Carrying a wrist and 10 kg, this robot link rolls about its own length. Distances run from its rear face, where a steel shaft meets it with a 46 mm pilot, 4 mm high, and eight M5 screws and a 4 mm locating pin on a 68 mm circle. The bend axis crosses at 496 mm. There a wrist block 59 mm wide swings between two supports; its tail needs 80 mm of free radius. One side holds a reducer with a 56 mm nose and 70 mm body, on eight M3 at 63 mm, the other a bearing 72 mm across and 9 mm wide. A 60 mm square motor, 97 mm long, lies parallel to the bend axis at 323.5 mm and drives the reducer by a belt outside it. On the bearing's side, leads lie as a flat coil up to 90 mm across. The rear face carries 105 N m of bending. Oil mist must stay off the belt. Yearly need: 60.

One piece has to be a tube, a motor box and a fork, all light, so it is sand cast in A356 with cores and milled at the seats.

The neck is 58 mm across with a 38 mm bore. Its section modulus is 15,600 mm³, so 105 N m gives only 7 MPa. From there it flares to a box 106 mm wide with 7 mm walls round the motor.

The fork is 62 mm wide inside, 1.5 mm clear on each side of the wrist, and its throat lies 96 mm behind the bend axis. The cheeks differ because their contents do. The belt's cheek is 42 mm thick, with a room 29 mm deep that is open below for a cover. The other is 20 mm at the pivot: 9 mm for the bearing and 11 mm for a coil room of 92 mm diameter. A window in the box's side gives access to the motor's plugs.

CAD program (build123d, mm):

```python
"""Forearm. x runs forward along the roll axis: the rear face lies at x = 264, the bend axis at x = 760. z runs along the bend axis, with the belt's cheek below."""

import math
from functools import cache
from typing import NamedTuple
from build123d import *

FOREARM_LENGTH = 760
STOCK, DRAFT, CORE_PRINT = 3, 1.5, 25  # castings
LEAD_IN = 0.5
SLIDE = 0.01
PITCH = {3: 0.5, 4: 0.7, 5: 0.8, 6: 1, 8: 1.25, 10: 1.5, 12: 1.75, 14: 1.5}  # coarse, but for M14
TAP_DRILL = {3: 2.5, 4: 3.3, 5: 4.2, 6: 5, 8: 6.8, 10: 8.5, 12: 10.2, 14: 12.5}
CLEARANCE = {3: 3.4, 4: 4.5, 5: 5.5, 6: 6.6, 8: 9, 10: 11}
COUNTERBORE = {3: 6, 4: 7.5, 5: 9.5, 6: 11, 8: 14, 10: 17}
DOWEL = {4: 10, 8: 20}  # ISO 2338: lengths
DRILL_POINT = 140
THIN = 4
DOWN = Rot(180, 0, 0)
NEAR, FAR = Rot(90, 0, 0), Rot(-90, 0, 0)
FRONT, BACK = Rot(0, 90, 0), Rot(0, -90, 0)
STANDING = (Align.CENTER, Align.CENTER, Align.MIN)
CENTRE = ((0, 0),)


class Holes(NamedTuple):
    """Like holes in one face, whose z points out of the metal. Tapped ones are drawn at the thread's diameter."""

    face: Location
    at: tuple
    d: float
    depth: float
    kind: str = "drill"  # or "tap", "ream"
    through: bool = False
    sink: tuple = (0, 0)  # counterbore: diameter, depth
    deeper: float = 0  # the tap drill breaks through at this depth
    point: float = DRILL_POINT

    @property
    def drill(self):
        return TAP_DRILL[self.d] if self.kind == "tap" else self.d - 0.2 * (self.kind == "ream")

    @property
    def drilled(self):
        """How deep the drill's full diameter goes."""
        if self.through:
            return self.depth + 0.5
        return self.deeper or self.depth + (2.5 * PITCH[self.d] if self.kind == "tap" else self.kind == "ream")

    def seats(self):
        """Where the screws' heads bear."""
        return [self.face * Pos(x, y, -self.sink[1]) for x, y in self.at]


class Bore(NamedTuple):
    """A stepped round seat: (diameter, depth) from its mouth inward. The steps in lead_ins are chamfered."""

    face: Location
    steps: tuple
    lead_ins: tuple = (0,)
    chamfer: float = LEAD_IN


class Slot(NamedTuple):
    """A milled notch or seat along the x of a face whose z points out of the metal."""

    face: Location
    ends: tuple
    width: float
    depth: float
    corner: float = 0  # without one, its ends are half round


def ring(count, circle, start=0):
    return polar(circle, [start + 360 * k / count for k in range(count)])


def polar(circle, angles):
    return tuple((circle / 2 * math.cos(math.radians(a)), circle / 2 * math.sin(math.radians(a))) for a in angles)


def grid(xs, ys):
    return tuple((x, y) for x in xs for y in ys)


def tapped(face, at, size, depth, **more):
    return Holes(face, at, size, depth, "tap", **more)


def clear(face, at, size, depth, sunk=0):
    return Holes(face, at, CLEARANCE[size], depth, through=True, sink=(COUNTERBORE[size], sunk) if sunk else (0, 0))


def dowelled(face, at, d, through=0):
    """Reamed for half a dowel, or through this much metal."""
    return Holes(face, at, d, through or DOWEL[d] / 2 + 1, "ream", through=bool(through))


def chamfered(points):
    out = []
    for before, here, after in zip([points[-1], *points], points, [*points[1:], points[0]]):
        for other in (before, after) if len(here) > 2 else ():
            share = here[2] / math.dist(here[:2], other[:2])
            out.append((here[0] + (other[0] - here[0]) * share, here[1] + (other[1] - here[1]) * share))
        out += [here] * (len(here) == 2)
    return out


def spun(points):
    return Solid.revolve(Face(Wire.make_polygon([(r, 0, z) for r, z in chamfered(points)])), 360, Axis.Z)


def drill(*patterns):
    """Cuts hole patterns into the part that is being built."""
    for holes in patterns:
        r, tip = holes.d / 2, holes.drill / 2
        mouth = [(holes.sink[0] / 2, 0), (holes.sink[0] / 2, -holes.sink[1]), (r, -holes.sink[1])] if holes.sink[0] else [(r, 0)]
        if holes.through:
            end = [(r, -holes.drilled), (0, -holes.drilled)]
        else:
            step = [(r, -holes.depth), (tip, -holes.depth)] if tip < r else []
            end = [*step, (tip, -holes.drilled), (0, -holes.drilled - tip / math.tan(math.radians(holes.point / 2)))]
        cutter = spun([(0, 0), *mouth, *end])
        add([holes.face * Pos(x, y) * cutter for x, y in holes.at], mode=Mode.SUBTRACT)


def bore(*seats):
    """Cuts stepped seats into the part that is being built."""
    for seat in seats:
        points, top = [(0, 0)], 0
        for k, (d, depth) in enumerate(seat.steps):
            points += [(d / 2 + seat.chamfer, -top), (d / 2, -top - seat.chamfer)] if k in seat.lead_ins else [(d / 2, -top)]
            points, top = [*points, (d / 2, -depth)], depth
        add(seat.face * spun([*points, (0, -top)]), mode=Mode.SUBTRACT)


def mill(*slots):
    """Cuts notches and seats into the part that is being built."""
    for slot in slots:
        x0, x1 = slot.ends
        with BuildSketch(mode=Mode.PRIVATE) as sketch:
            with Locations(((x0 + x1) / 2, 0)):
                RectangleRounded(x1 - x0, slot.width, slot.corner) if slot.corner else SlotOverall(x1 - x0, slot.width)
        extrude(slot.face * sketch.sketch, -slot.depth, mode=Mode.SUBTRACT)


def panel(x0, x1, y0, y1, radius):
    """A rounded rectangle between these limits."""
    with BuildSketch() as sketch:
        with Locations(((x0 + x1) / 2, (y0 + y1) / 2)):
            RectangleRounded(x1 - x0, y1 - y0, radius)
    return sketch.sketch


def across(y):
    """The plane at y in which side outlines are drawn: x to the right, z up, its normal toward -y."""
    return Plane.XZ.offset(-y)


def drafted(face, y0, y1, draft=DRAFT):
    """A side outline carried from y0 to y1, shrinking by the draft."""
    start = across(y0) * face.faces()[0]
    start = start if start.normal_at().Y * (y1 - y0) > 0 else -start
    return Solid.extrude_taper(start, (0, y1 - y0, 0), draft)


WAVE_OUTER = 70
WAVE_NOSE = 56
WAVE_SHOULDER = 10
WAVE_BOLTS = ring(8, 63)
PIVOT_BEARING = (55, 72, 9)
ZERO_PIN = 6
INLINE_PLUG, INLINE_LUG = (38, 13, 12), (9, 2)  # a sealed pair of connectors; its lug's width and thickness
INLINE_HOLE = clear(Pos(0, 0, INLINE_LUG[1]), ((0, INLINE_PLUG[1] + INLINE_LUG[0] / 2),), 3, INLINE_LUG[1])
INLINE_BOLTS = grid((0,), (INLINE_HOLE.at[0][1], -INLINE_HOLE.at[0][1]))  # one for power and one for the encoder lie side by side
NECK_X, NECK_FLANGE, NECK_FLANGE_THICK, NECK_PILOT, NECK_CIRCLE = 264, 82, 12, 46, 68
NECK_BOLTS, NECK_DOWEL = ring(8, NECK_CIRCLE, 22.5), ((0, -NECK_CIRCLE / 2),)
NECK_R, NECK_BORE, FLARE_X, BOX_START, THROAT_X, FORK_TIP = 29, 38, 350, 533, 664, 812
FORK_HALF, FORK_GAP, FORK_BOTTOM, BOX_TOP, TIP_TOP, FOREARM_WALL = 53, 31, -73, 66, 53, 7
PORT = (469, 8)
PORT_D = 26
TOP_HOLE_X = 537
TOP_HOLE_D = 14
BELT_FLOOR, BELT_ROOM, MOTOR_WINDOW = -44, (538, FOREARM_LENGTH + 42, -41, 41, 12), (552, 626, -32, 32, 7)
BELT_PITCH = 3
BELT_TEETH = 145
PULLEY_TEETH = 30
PLATE_BOLTS = grid((-40, 48), (-21, 21))
PLUG_WINDOW, PLUG_COVER, PLUG_COVER_BOLTS = (72, 54, 8), (100, 72, 6), grid((-43, 43), (-26, 26))  # a hand's way to the bend motor's plugs
PLUG_COVER_AT = (550, FORK_HALF + 1, 20)  # on a pad on the far side
FLARE_CLIP_AT, FORK_CLIP_AT = (403, 7), ((636, -3),)  # their screws
FOREARM_PLUGS = Pos(574, -FORK_HALF, -14) * NEAR * Rot(0, 0, -24)
BEND_ZERO = ((44, -28),)  # from the bend axis
BELT_COVER_BOLTS = grid((548, 630, 712, 794), (-47, 47))
COIL_ROOM, COIL_TOP, COIL_SQUEEZE = 92, 51, 0.4
LEAD_SHOULDER_Y, LEAD_SHOULDER_R, LEAD_NOSE_R = -35, 12, 2  # the leads enter the room over a round shoulder
COIL_COVER, COIL_COVER_BOLTS = (-52, 50, -48, 48, 5), grid((-34, 34), (-41, 41))
WRIST_HALF = 29.5
COIL_FLOOR = FORK_GAP + PIVOT_BEARING[2]
BEND_MOTOR_X = FOREARM_LENGTH - BELT_PITCH * (BELT_TEETH - PULLEY_TEETH) / 2
BEND_GEAR = Pos(FOREARM_LENGTH, 0, -WRIST_HALF) * DOWN
BEND_PLATE = Pos(BEND_MOTOR_X, 0, BELT_FLOOR) * DOWN
NECK_FACE, FORK_UNDER = Pos(NECK_X, 0, 0) * BACK, Pos(0, 0, FORK_BOTTOM) * DOWN
PLUG_COVER_FACE = Pos(PLUG_COVER_AT) * FAR
FLARE_SLOPE, FLARE_FALL = (BOX_TOP - NECK_R - 1) / (BOX_START - FLARE_X), math.tan(math.radians(DRAFT))
FLARE_TOP = Plane((*FLARE_CLIP_AT, NECK_R + 1 + FLARE_SLOPE * (FLARE_CLIP_AT[0] - FLARE_X) - FLARE_FALL * FLARE_CLIP_AT[1]), (1, 0, FLARE_SLOPE), (-FLARE_SLOPE, FLARE_FALL, 1)).location
BEND_RECESS = -BELT_FLOOR - WRIST_HALF - WAVE_SHOULDER
FORK_GEAR_SEAT = Bore(Pos(FOREARM_LENGTH, 0, BELT_FLOOR) * DOWN, ((WAVE_OUTER + 2, BEND_RECESS), (WAVE_NOSE, -BELT_FLOOR - FORK_GAP + 1)), (1,))
COIL_FACE = Pos(FOREARM_LENGTH, 0, COIL_TOP)
FORK_PIVOT_SEAT = Bore(COIL_FACE, ((COIL_ROOM, COIL_TOP - COIL_FLOOR), (PIVOT_BEARING[1] + SLIDE, COIL_TOP - FORK_GAP + 1)), (0, 1))
FORK_LEAD_WAY = Slot(COIL_FACE * Rot(0, 0, -90) * Pos(0, THIN / 2 - COIL_ROOM / 2 + 1), (0, FORK_HALF + THIN), THIN, 2 * THIN - COIL_SQUEEZE)  # the cover pinches both leads in it
FORK_LEAD_MOUTH = FORK_LEAD_WAY._replace(ends=(0, THIN / 2 - LEAD_SHOULDER_Y), depth=COIL_TOP - COIL_FLOOR)  # from the shoulder on they are free
LEAD_SHOULDER_X = FORK_LEAD_WAY.face.position.X - FOREARM_LENGTH + THIN / 2 + LEAD_SHOULDER_R
NECK_SEAT = Bore(NECK_FACE, ((NECK_PILOT, 5),))
NECK_TAPS = tapped(NECK_FACE, NECK_BOLTS, 5, NECK_FLANGE_THICK + 3, through=True)
NECK_DOWEL_HOLE = dowelled(NECK_FACE, NECK_DOWEL, 4)
FORK_PLUG_WINDOW = Slot(PLUG_COVER_FACE, (-PLUG_WINDOW[0] / 2, PLUG_WINDOW[0] / 2), PLUG_WINDOW[1], 14, PLUG_WINDOW[2])
FORK_PLUG_COVER_TAPS = tapped(PLUG_COVER_FACE, PLUG_COVER_BOLTS, 4, 13, through=True)
FLARE_CLIP_TAP = tapped(FLARE_TOP, CENTRE, 4, 9, through=True)
FORK_CLIP_TAP = tapped(Pos(0, -FORK_HALF, 0) * NEAR, FORK_CLIP_AT, 4, FOREARM_WALL, through=True)
FORK_PLUG_TAPS = tapped(FOREARM_PLUGS, INLINE_BOLTS, 3, FOREARM_WALL + 3, through=True)
FORK_ZERO_HOLE = Holes(COIL_FACE, BEND_ZERO, ZERO_PIN, COIL_TOP - FORK_GAP, "ream", through=True)
FORK_GEAR_TAPS = tapped(BEND_GEAR * Pos(0, 0, WAVE_SHOULDER), WAVE_BOLTS, 3, WRIST_HALF + WAVE_SHOULDER - FORK_GAP, through=True)
FORK_PLATE_TAPS = tapped(BEND_PLATE, PLATE_BOLTS, 4, 12, through=True)
FORK_COVER_TAPS = tapped(FORK_UNDER, BELT_COVER_BOLTS, 4, 9)
FORK_COIL_TAPS = tapped(COIL_FACE, COIL_COVER_BOLTS, 3, 7)
FORK_CABLE_HOLE = Holes(Pos(0, 0, BOX_TOP), ((TOP_HOLE_X, 0),), TOP_HOLE_D, 12, through=True)


def forearm_section(x, half, bottom, top, lower, upper):
    """The forearm's outline at x, with its lower and upper corner radii; top and bottom fall away from the parting by the draft."""
    fall = half * math.tan(math.radians(DRAFT))
    with BuildSketch(Plane.YZ.offset(x)) as sketch:
        Polygon((0, bottom), (half, bottom + fall), (half, top - fall), (0, top), (-half, top - fall), (-half, bottom + fall), align=None)
        fillet(sketch.vertices().filter_by(lambda v: v.X and v.Y < 0), lower)
        fillet(sketch.vertices().filter_by(lambda v: abs(v.X) == half and abs(v.Y - top + fall) < 1e-6), upper)
    return sketch.sketch


@cache
def forearm_form():
    raw, flare = FORK_BOTTOM - STOCK - 1, NECK_R + 1
    with BuildPart() as part:
        loft([forearm_section(FLARE_X, flare, -flare, flare, 28, 28), forearm_section(BOX_START, FORK_HALF, raw, BOX_TOP, 3, 9), forearm_section(FORK_TIP + 2, FORK_HALF, raw, TIP_TOP, 3, 5)], ruled=True)
        with BuildSketch(Plane.XY) as tip:
            ease = FORK_HALF * math.tan(math.radians(DRAFT))
            Polygon((FLARE_X - 5, -FORK_HALF - 1), (FORK_TIP - ease - 5, -FORK_HALF - 1), (FORK_TIP - ease, 4 - FORK_HALF), (FORK_TIP, 0), (FORK_TIP - ease, FORK_HALF - 4), (FORK_TIP - ease - 5, FORK_HALF + 1), (FLARE_X - 5, FORK_HALF + 1), align=None)
        extrude(amount=-2 * raw, both=True, mode=Mode.INTERSECT)
        for side in (-1, 1):
            gap = panel(THROAT_X - ease, FORK_TIP + 30, -FORK_GAP - ease, FORK_GAP + ease, 8)
            add(drafted(gap, side * FORK_HALF, 0), mode=Mode.SUBTRACT)
            with Locations(Pos(PORT[0], side * 25, PORT[1]) * (FAR if side > 0 else NEAR)):
                Cone(PORT_D / 2 - 0.5, PORT_D / 2 + 0.5, FORK_HALF - 25, align=STANDING, mode=Mode.SUBTRACT)
        back, front = NECK_X - STOCK, NECK_X + NECK_FLANGE_THICK + 2
        with BuildSketch(Plane.XY) as neck:
            Polygon((back, 0), (FLARE_X + 1, 0), (FLARE_X + 1, NECK_R), (front + 1, NECK_R), (front, NECK_FLANGE / 2), (back + 1.2, NECK_FLANGE / 2), align=None)
            fillet(neck.vertices().filter_by(lambda v: v.X == front + 1), 4)
        revolve(axis=Axis.X)
        (x, y, z), (length, height, corner) = PLUG_COVER_AT, PLUG_COVER
        add(drafted(panel(x - length / 2 - 1, x + length / 2 + 1, z - height / 2 - 1, z + height / 2 + 1, corner + 1), NECK_R, y + STOCK))
    return part.part


@cache
def forearm_core():
    """The neck's bore, the motor's room and the belt's room, with prints through the neck and under the cheek."""
    wall, floor = FOREARM_WALL, BELT_FLOOR + 10
    half, top, r = FORK_HALF - wall, BOX_TOP - wall, NECK_BORE / 2
    with BuildPart() as part:
        loft([forearm_section(FLARE_X + 5, r + 3, -r - 3, r + 3, r + 1, r + 1), forearm_section(BOX_START - 14, half - 1.5, FORK_BOTTOM + wall + 3, top - 3, 8, 8), forearm_section(BOX_START - 10, half - 5.5, FORK_BOTTOM + wall + 7, top - 7, 5, 5)], ruled=True)
        loft([forearm_section(BOX_START - 20, half - 3, floor, top - 5, 6, 8), forearm_section(BOX_START + 4, half, floor, top, 6, 8), forearm_section(THROAT_X - wall - 7, half, floor, top - 5, 6, 8), forearm_section(THROAT_X - wall - 3, half - 4, floor + 4, top - 9, 3, 5)], ruled=True)
        with Locations(Pos(NECK_X - STOCK - CORE_PRINT, 0, 0) * FRONT):
            Cylinder(r, FLARE_X + 10 - NECK_X + STOCK + CORE_PRINT, align=STANDING)
        for (x0, x1, y0, y1, corner), z0, z1 in ((MOTOR_WINDOW, floor + 1, BELT_FLOOR - 5), (BELT_ROOM, BELT_FLOOR - STOCK, FORK_BOTTOM - STOCK - CORE_PRINT)):
            extrude(Pos(0, 0, z1) * panel(x0 + STOCK, x1 - STOCK, y0 + STOCK, y1 - STOCK, corner), z0 - z1)
        fillet(part.faces().filter_by(Axis.Z).filter_by_position(Axis.Z, BELT_FLOOR - STOCK - 0.1, BELT_FLOOR - STOCK + 0.1)[0].outer_wire().edges(), 3)
    return part.part


def lead_shoulder():
    """The end of the wall between the leads' way and the coil's room, which the leads bend over as the coil winds in."""
    with BuildSketch() as sketch:
        with Locations((LEAD_SHOULDER_X, LEAD_SHOULDER_Y)):
            Circle(LEAD_SHOULDER_R)
        Circle(COIL_ROOM / 2, mode=Mode.SUBTRACT)
        fillet(sketch.vertices().sort_by(Axis.Y)[-1], LEAD_NOSE_R)
    return sketch.sketch


with BuildPart() as part:
    add(forearm_form())
    add(forearm_core(), mode=Mode.SUBTRACT)
    split(bisect_by=Plane.XY.offset(FORK_BOTTOM), keep=Keep.TOP)
    split(bisect_by=Plane.YZ.offset(NECK_X), keep=Keep.TOP)
    split(bisect_by=across(PLUG_COVER_AT[1]), keep=Keep.TOP)
    extrude(Pos(0, 0, BELT_FLOOR) * panel(*BELT_ROOM), FORK_BOTTOM - BELT_FLOOR, mode=Mode.SUBTRACT)
    extrude(Pos(0, 0, BELT_FLOOR) * panel(*MOTOR_WINDOW), 12, mode=Mode.SUBTRACT)
    with Locations(COIL_FACE * Pos(COIL_COVER[0] - 1, 0)):
        Box(3 * FORK_HALF, 3 * FORK_HALF, BOX_TOP - COIL_TOP, align=(Align.MIN, Align.CENTER, Align.MIN), mode=Mode.SUBTRACT)
    bore(FORK_GEAR_SEAT, FORK_PIVOT_SEAT, NECK_SEAT)
    mill(FORK_PLUG_WINDOW, FORK_LEAD_WAY, FORK_LEAD_MOUTH)
    with BuildSketch(Plane(COIL_FACE)):
        with Locations((LEAD_SHOULDER_X, LEAD_SHOULDER_Y)):
            Rectangle(LEAD_SHOULDER_R + THIN / 2, -LEAD_SHOULDER_Y, align=(Align.MAX, Align.MIN))
        add(lead_shoulder(), mode=Mode.SUBTRACT)
    extrude(amount=-FORK_LEAD_MOUTH.depth, mode=Mode.SUBTRACT)
    drill(NECK_TAPS, NECK_DOWEL_HOLE, FORK_GEAR_TAPS, FORK_PLATE_TAPS, FORK_COVER_TAPS, FORK_COIL_TAPS, FORK_PLUG_TAPS, FORK_PLUG_COVER_TAPS, FLARE_CLIP_TAP, FORK_CLIP_TAP, FORK_ZERO_HOLE, FORK_CABLE_HOLE)

result = part.part
```
